A delivery robot's drive wheel sits on an arm that hinges under a flat chassis plate, and something must end the arm's upward travel softly when the wheel hits a 15 mm sill at 1 m/s. The part hangs from the plate on a vertical guide shank of 8 mm diameter, inside a coil spring of 20.6 mm bore. At rest the arm's flat top lies 30 mm below the plate; its pivot is 40 mm ahead of the shank and 14 mm below that top. The arm has a slot 10 × 14 mm round the shank, the longer way along the arm, its middle 0.5 mm behind the shank's axis. Contact should begin at about 7 degrees of swing, and metal meets metal at 10.2 degrees. With half the loaded robot on one wheel, the part bears up to about 120 N steadily, and far more in a blow. 4,000 are needed a year.

The stop has to take a blow within about 3 degrees of swing, so it needs a tough, stiff elastomer. Polyurethane of 95 Shore A does this. Tube of 17 × 7.9 mm is not a stock size, but the 100 m or so needed a year can be extruded to order, so the part is simply sawn to length with no mould.

- Length 24 mm leaves 6 mm above the resting arm. The edge farthest from the pivot, 48.5 mm away, meets the arm at 7 degrees.
- From there to 10.2 degrees that edge can be squeezed about 2.9 mm, or 12% of the length.
- Outside diameter 17 mm bridges the 10 × 14 mm slot and leaves 1.8 mm all round to the spring at rest. By 7 degrees the arm has carried the spring's foot 2 mm toward the pivot, so the lowest coil can rub the stop's rear side; elsewhere the stop can bulge.
- Bore 7.9 mm grips the 8 mm shank, so the stop stays up against the plate without a fastener. That grip is only 0.1 mm, less than an extruded bore scatters, so the tube must be ordered with a bore of 7.6 to 7.9 mm.

The steady 120 N on the 97 mm² beside the slot is 1.2 MPa on average, but the arm meets the stop at a tilt, so the edge farthest from the pivot bears most. At 7 degrees the slot ends 5.4 mm behind the shank's axis. If only the 28 mm² of the stop beyond that bore the load, it would be 4.3 MPa, which this polyurethane still stands. The sill blow has to be tested, and the stop's rear side then checked for wear by the spring.

CAD program (FreeCAD, mm):

```python
"""Bump stop. Its lower end is at z = 0; its upper end, at z = 24, lies against the chassis plate."""

import FreeCAD as App
import Part
from FreeCAD import Vector

BUMP_STOP, BUMP_BORE = (17, 24), 7.9  # polyurethane of 95 Shore A; outside diameter and length, then bore
outer = BUMP_STOP[0]
inner = BUMP_BORE
length = BUMP_STOP[1]

piece = Part.makeCylinder(outer / 2, length)
piece = piece.cut(Part.makeCylinder(inner / 2, length))

result = piece
Part.show(result)
```
